Background: the last gear of a small toy's drive, which turns the right wheel and is joined to the axle.

All distances run outward along the axle from the gear's inner face.

- Driven by a 12-tooth pinion of module 0.4, on a centre distance of 7.2 mm; the wheel turns at half the pinion's speed.
- Another gear spins 0.7 mm inside the inner face.
- The gearbox wall offers a 3.7 mm bearing hole from 2.1 to 3.7 mm.
- The wheel hub sits from 3.8 to 6.8 mm. Its bore is 2.46 mm with a flat 0.79 mm from the centre.
- A 1.5 mm steel axle enters from inside, up to 3.2 mm deep, and must turn with the part. It is knurled over that length.
- Torque up to 3.5 N mm either way, at about 390 rpm.
- A hand on the toy puts 10 N across the middle of the wheel.
- Greased once, never serviced. 120,000 a year.

Half speed from a 12-tooth pinion means 24 teeth, and module 0.4 then gives the 7.2 mm centres. The tooth load is small: 3.5 / 4.8 = 0.73 N on a face 2 mm wide.

Gear, bearing journal and wheel seat are one acetal moulding. Torque then passes to the wheel without another joint, and the journal runs well in a greased plastic hole. The journal is 3.6 mm thick, 0.1 mm under its hole, and the gear's outer face keeps 0.1 mm from the wall.

The axle is pressed into a blind 1.48 mm bore that stops 3.2 mm deep, before the wheel seat, so the 2.5 mm spigot stays solid. With 10 N at mid-wheel it sees 10 × 1.5 = 15 N mm on about 1.1 mm³, some 13 MPa, which acetal carries easily. A flat 0.8 mm from the centre drives the hub, and a small chamfer leads it on.

The model, in CadQuery:

```python
"""Right wheel gear. Its axis is z; the inner face lies at z = -5, and outward is toward -z."""

import math
import cadquery as cq

WHEEL_Y = 8.8
WHEEL_W = 3
RIGHT_GEAR = (24, 0.4, 0.1, 0.1)  # teeth, module, backlash, clearance
LEVEL_RIGHT = (-7, -5)
AXLE = (1.5, 16)
AXLE_END = -8.2
LEAD_IN = 0.3
PRESS = 0.985  # a hole, as a share of the knurled pin or flatted spigot that is pressed into it
RIGHT_JOURNAL_D = 3.6
SPIGOT_D = 2.5
SPIGOT_FLAT = 0.8


def polar(radius, angle):
    return radius * math.cos(math.radians(angle)), radius * math.sin(math.radians(angle))


def post(z0, z1, d):
    """A round boss or core pin on the axis, d across."""
    return cq.Workplane("XY", origin=(0, 0, z0)).circle(d / 2).extrude(z1 - z0)


def teeth_over(gear, z0, z1):
    """A 20 degree involute spur gear, with a tooth on +x."""
    teeth, module, backlash, clearance = gear
    pitch, pressure = module * teeth / 2, math.radians(20)
    base, tip, root = pitch * math.cos(pressure), pitch + module, pitch - module - clearance
    low = max(base, root + 0.05)

    def involute(a):
        return math.tan(a) - a

    def half(r):
        return math.degrees((math.pi * module - backlash) / 4 / pitch + involute(pressure) - involute(math.acos(min(base / r, 1))))

    def at(k, r, side):
        return polar(r, k * 360 / teeth + side * half(max(r, low)))

    outline = cq.Workplane("XY", origin=(0, 0, z0)).moveTo(*at(0, root, -1))
    for k in range(teeth):
        if k:
            outline = outline.lineTo(*at(k, root, -1))
        outline = (
            outline.lineTo(*at(k, low, -1))
            .threePointArc(at(k, (low + tip) / 2, -1), at(k, tip, -1))
            .lineTo(*at(k, tip, 1))
            .threePointArc(at(k, (low + tip) / 2, 1), at(k, low, 1))
            .lineTo(*at(k, root, 1))
        )
    return outline.close().extrude(z1 - z0)


def spigot(z0, z1):
    """The wheel's seat, with a flat that carries the torque."""
    flat = cq.Workplane("XY").box(3 - SPIGOT_FLAT, 6, 40, centered=(False, True, True)).translate((SPIGOT_FLAT, 0, 0))
    return post(z0, z1, SPIGOT_D).faces("<Z").edges().chamfer(LEAD_IN).cut(flat)


def axle_seat():
    return post(0, AXLE_END, AXLE[0] * PRESS)


result = (
    teeth_over(RIGHT_GEAR, *LEVEL_RIGHT)
    .union(post(LEVEL_RIGHT[0], -WHEEL_Y, RIGHT_JOURNAL_D))
    .union(spigot(-WHEEL_Y, -WHEEL_Y - WHEEL_W))
    .cut(axle_seat())
)
```
